Two 5 mm slots cross at 2° to 4.4° in a slope-setting level, and this piece stands at their crossing, so that pushing it along tilts one slotted part against the other. Heights are from the arm's outer face. The arm is 5.1 mm thick and the frame's web lies behind it, from 5.1 to 7.6 mm. The arm's slot always runs on at least 10 mm past the crossing's centre, to the tip of its round end, on the tail side for extra guidance. An M3 thumbscrew enters from behind the web, over a washer; its plain neck ends at 7.05 mm. Its tip, spun over to 3.8 mm across once the screw is in, lies between 1.4 and 2.0 mm outside the arm's face when tight, and must be stopped after backing off 0.4 mm. Scale marks start 7.5 mm to one side of the arm's slot centre. The side load is 237 N, on wet sites. Make 5,000 a year.

The piece must follow one slot squarely yet turn slightly in the other. A tongue 11.9 mm long guides it in the arm. It is 4.6 mm high, 0.5 mm short of the web, so it cannot jam in the crossing slot. A round boss goes on into the web. Both are 4.93 mm wide.

The boss ends at 7.3 mm, 0.3 mm below the web's back, so the screw clamps the web and not the boss. Where the boss leaves the tongue, bending gives 237 × 1.6 / 10 = 38 MPa.

The 9 × 21 mm plate overlaps the slot by 2 mm each side, and its point meets the scale marks. A 5 mm recess, 1.5 mm deep, stops the screw's tip after 0.4 mm. A 3.2 mm mouth clears the plain neck and leaves 7.1 mm of thread.

It is milled from 11SMnPb30 bar, with boss, tongue, point and thread cut in one set-up, then zinc plated.

The part in OpenSCAD (millimetres):

```openscad
// Slider.

$fn = 96;

slot_w = 5;
scale_x = 7.5;
plate_l = 21;
plate_w = 9;
plate_t = 2.5;
plate_r = 1.5;
index_r = 6.5;
tongue_run = 7;
tongue_h = 4.6;
boss_h = 7.3;
boss_d = slot_w - 0.07;
mouth_d = 3.2;  // clears the thumbscrew's run-out
mouth_depth = 1.2;
recess_d = 5;  // takes the thumbscrew's tip
recess_depth = 1.5;
thread_d = 3;
eps = 0.01;

// Its square point is the index of the grade scale.
module slider_plate() {
    translate([0, 0, -plate_t])
        linear_extrude(plate_t)
            offset(r = -index_r) offset(delta = index_r) {
                offset(r = plate_r)
                    square([plate_w - 2 * plate_r, plate_l - 2 * plate_r], center = true);
                polygon([[0, -scale_x], [scale_x, 0], [0, scale_x]]);
            }
}

// the tongue runs in the arm's slot, the round boss in the body's
module tongue() {
    translate([0, 0, -eps])
        linear_extrude(tongue_h + eps)
            hull()
                for (y = [0, tongue_run])
                    translate([0, y]) circle(d = boss_d);
}

module boss() {
    translate([0, 0, -eps])
        cylinder(d = boss_d, h = boss_h + eps);
}

difference() {
    union() {
        slider_plate();
        tongue();
        boss();
    }
    translate([0, 0, -plate_t - eps])
        cylinder(d = thread_d, h = plate_t + boss_h + 2 * eps);
    translate([0, 0, boss_h - mouth_depth])
        cylinder(d = mouth_d, h = mouth_depth + eps);
    translate([0, 0, -plate_t - eps])
        cylinder(d = recess_d, h = recess_depth + eps);
}
```
